Users slide a glazed cabinet door with a finger on this piece, pushing sideways with up to 15 N. It goes in the door's outer stile, centred 26 mm from the door's edge and 972 mm above the floor. The stile's face is 0.8 mm steel with up to 0.09 mm of black powder on each side, and there is 18.4 mm of free depth behind it. The hole in that face for the piece is 22.5 x 102.5 mm with 4 mm corner radii, measured before painting. Another door passes 6 mm in front of that face and must not touch. The piece is fitted from the front after painting and should need no tools. Two go in every cabinet, so 40,000 are needed a year.

With only 6 mm to the passing door, a handle that stands out is impossible, so the pull is a recessed cup. I mould it in light grey ABS, which is easy to find on a dark door.

The rim is 28 x 110 mm and 1.5 mm thick, which leaves 4.5 mm to the other door. The pocket is 19 x 99 mm at its mouth and 13 mm deep, enough for a fingertip. The cup reaches 13 mm behind the face, inside the 18.4 mm available.

A sideways push is taken by the cup's long wall against the edge of the hole in the steel, not by the fixings. Four barbs, each 12 mm long and 0.8 mm high, snap behind the sheet. They catch 1.2 mm behind the rim, and the painted sheet is at most 0.98 mm thick. Walls and floor are about 1.5 mm, with 1° of draft.

The part in CadQuery (millimetres):

```python
"""Pull. Recessed cup with a rim; four barbs snap behind the stile's face."""

import cadquery as cq

SHEET = 0.8
PULL = (28, 110)
PULL_RIM = 1.5
CUP, CUP_DEPTH, CUP_R, BARB, BARB_L, BARB_PITCH = (22, 102), 13, 4, 0.8, 12, 44


def tapered_cup(x, width, length, radius, bottom_fillet):
    outline = cq.Sketch().rect(length, width).vertices().fillet(radius)
    return (
        cq.Workplane("ZY", origin=(x, 0, 0))
        .placeSketch(outline)
        .extrude(CUP_DEPTH, taper=1)
        .faces("<X")
        .edges()
        .fillet(bottom_fillet)
    )


def pull_pocket():
    return tapered_cup(PULL_RIM, CUP[0] - 2 * PULL_RIM, CUP[1] - 2 * PULL_RIM, CUP_R - PULL_RIM, 1)


rim = (
    cq.Workplane("YZ")
    .rect(*PULL)
    .extrude(PULL_RIM)
    .edges("|X")
    .fillet(CUP_R + 1)
    .faces(">X")
    .edges()
    .fillet(1)
)
cup = tapered_cup(0, CUP[0], CUP[1], CUP_R, 2.5)

catch, wall = -SHEET - 0.4, CUP[0] / 2
barbs = (
    cq.Workplane("XY", origin=(0, 0, BARB_PITCH / 2))
    .polyline([(catch, wall + BARB), (catch - 0.6, wall + BARB), (catch - 4, wall - 0.2), (catch, wall - 0.2)])
    .close()
    .extrude(BARB_L / 2, both=True)
    .mirror("XZ", union=True)
    .mirror("XY", union=True)
)

result = rim.union(cup).union(barbs).cut(pull_pocket())
```
